A drone's rotor blade has to swing freely on its motor and still come off for replacement. Please design the pivot.

- Blade hub: 4.0 high, 6.4 across, with a 3.0 hole.
- Motor bell: flat aluminium face, 2.5 thick, with an M2 thread whose first 0.5 is relieved. The underside is open, but nothing should stand out below.
- A second pivot stands 10 away, and its blade can swing against this hub.
- At 11,200 rpm the blade pulls sideways with about 28 N, centred 2 above the bell.

It must not loosen under vibration, and a repair desk must be able to turn it with a common key. Used outdoors. Eight per craft make 480,000 a year.

At 480,000 a year a headed screw with a rolled thread is the cheapest sound pivot. 23MnB4 is made for cold heading and can be hardened. Nickel keeps rust away, and a locking patch on the thread holds it.

The shoulder is 2.8 across, for 0.2 of play in the hub, and 4.2 long. It seats on the bell before the head can clamp the 4.0 hub, so the blade stays free however hard the screw is tightened.

The M2 thread is 2.5 long and ends flush with the bell's underside. With no help from the shoulder's seat, and with the relief's 0.5 added to the lever, 28 N x 2.5 mm bends the 1.5 thread core at about 210 MPa, which hardened steel carries easily.

The head is 4.2 across, wide enough to keep the hub on, and only 1.0 high. A 1.5 hexagon socket goes 1.1 deep, just into the shoulder.

The model, in OpenSCAD:

```openscad
// Blade screw. A shoulder screw, M2.

$fn = 96;
eps = 0.01;

HUB_H = 4;
BLADE_PLAY = 0.2;
SHOULDER_D = 2.8;
BLADE_THREAD = [2, 2.5];    // diameter, length
BLADE_HEAD = [4.2, 1.0];    // diameter, height
BLADE_SOCKET = [1.5, 1.1];  // across flats, depth

// The shoulder stands on z = 0.
module shoulder_profile(thread, shoulder, top, head) {
    size = thread[0];
    length = thread[1];
    d = head[0];
    h = head[1];
    polygon([
        [0, -length], [size / 2 - 0.2, -length], [size / 2, 0.2 - length], [size / 2, 0],
        [shoulder / 2, 0], [shoulder / 2, top], [d / 2, top],
        [d / 2, top + h - 0.4], [d / 2 - 0.5, top + h], [0, top + h]
    ]);
}

module hex_socket(flats, depth) {
    translate([0, 0, -depth])
        cylinder(h = depth + eps, r = flats / 2 / cos(30), $fn = 6);
}

module blade_screw() {
    top = HUB_H + BLADE_PLAY;
    difference() {
        rotate_extrude()
            shoulder_profile(BLADE_THREAD, SHOULDER_D, top, BLADE_HEAD);
        translate([0, 0, top + BLADE_HEAD[1]])
            hex_socket(BLADE_SOCKET[0], BLADE_SOCKET[1]);
    }
}

blade_screw();
```
